- Main member of an air-operated clamp that carries 80 kg parts.
- Datum: the underside, and the axis of the 60 mm post welded on top; x runs toward the fixed jaw. Ribs beside the post stiffen the beam from x −140 to 140.
- A 12 mm plate for the clamp cylinder is welded underneath, from x −154 to −142. The fixed jaw's 70 mm wide plate closes the front end at x 230, with gussets underneath back to x 170.
- A guide rail, 200 × 23 mm, is screwed underneath, centred at x 30: four M6, 60 mm apart. It needs a flat seat.
- A valve sits on top: two M4, 72 mm apart, centred at x 130 and 23 mm to the side.
- The clamp force, 1,870 N, acts on the jaws 200 mm below the underside.
- 150 a year.

The clamp force tries to bend the beam open with 1,870 N × 210 mm = 393 N m. Between the post's ribs and the front gussets, from x 140 to 170, the beam stands alone. There a 70 × 20 mm section, less one M4 hole, sees about 89 MPa, which suits S355.

That section is a stock flat bar, so the beam is sawn to 390 mm, from x −160 to 230, and its sides stay as they are. It matches the jaw plate's width.

Welding the post, plates and gussets will bend the bar slightly, and a rail screwed to a bent seat binds. So a pocket 220 × 30 mm and 1 mm deep is milled for the rail after welding, and the threads are cut then too. The pocket is 10 mm longer than the rail at each end. The M6 holes are blind and leave about 4 mm of steel above them.

The model, in build123d:

```python
"""Clamp beam."""

from collections import namedtuple
from build123d import *

PITCH = {4: 0.7, 5: 0.8, 6: 1, 8: 1.25, 10: 1.5, 12: 1.75, 16: 2}
CORE = {4: 3.3, 5: 4.2, 6: 5, 8: 6.8, 10: 8.5, 12: 10.2, 16: 14}
TAP_DEPTH = {4: 12, 5: 10, 6: 12, 8: 18, 10: 24, 16: 34}  # blind, in steel
BEAM_W, BEAM_T, BEAM_BACK, BEAM_FRONT = 70, 20, -160, 230
RAIL_SEAT, RAIL_Z = (220, 30, 8), 1  # length, width and corner, and depth; milled after welding
RAIL_X = 30
RAIL_PITCH = 60
THROTTLE_AT = (130, -23)
PILOT = 6
SIGNAL = 4
Block = namedtuple("Block", "l w h screws pitch tubes")
STOP_VALVE = Block(112, 22, 35, 36, 24, [SIGNAL, SIGNAL, PILOT, SIGNAL, SIGNAL])
BRAKE_VALVE = THROTTLE = STOP_VALVE._replace(tubes=[PILOT, SIGNAL, PILOT, PILOT, PILOT])
DOWN = (Align.CENTER, Align.CENTER, Align.MAX)
RAIL_SCREWS = [(RAIL_X + RAIL_PITCH * (k - 1.5), 0) for k in range(4)]


def block_screws(block, *places):
    return [(x + side * block.screws, y) for x, y in places for side in (-1, 1)]


def sink(d, depth):
    """A hole from each current place into its -z."""
    Cylinder(d / 2, depth, align=DOWN, mode=Mode.SUBTRACT)


def tapped(d, depth=None):
    """A blind thread, drilled three pitches deeper."""
    depth = depth or TAP_DEPTH[d]
    sink(d, depth)
    sink(CORE[d], depth + 3 * PITCH[d])


def on_top(points, z):
    return Locations(*[(x, y, z) for x, y in points])


def underneath(points, z):
    return Locations(*[Pos(x, y, z) * Rot(180, 0, 0) for x, y in points])


with BuildPart() as beam:
    with BuildSketch():
        with Locations(((BEAM_BACK + BEAM_FRONT) / 2, 0)):
            Rectangle(BEAM_FRONT - BEAM_BACK, BEAM_W)
    extrude(amount=BEAM_T)
    with BuildSketch():
        with Locations((RAIL_X, 0)):
            RectangleRounded(*RAIL_SEAT)
    extrude(amount=RAIL_Z, mode=Mode.SUBTRACT)
    with underneath(RAIL_SCREWS, RAIL_Z):
        tapped(6)
    with on_top(block_screws(THROTTLE, THROTTLE_AT), BEAM_T):
        tapped(4)

result = beam.part
```
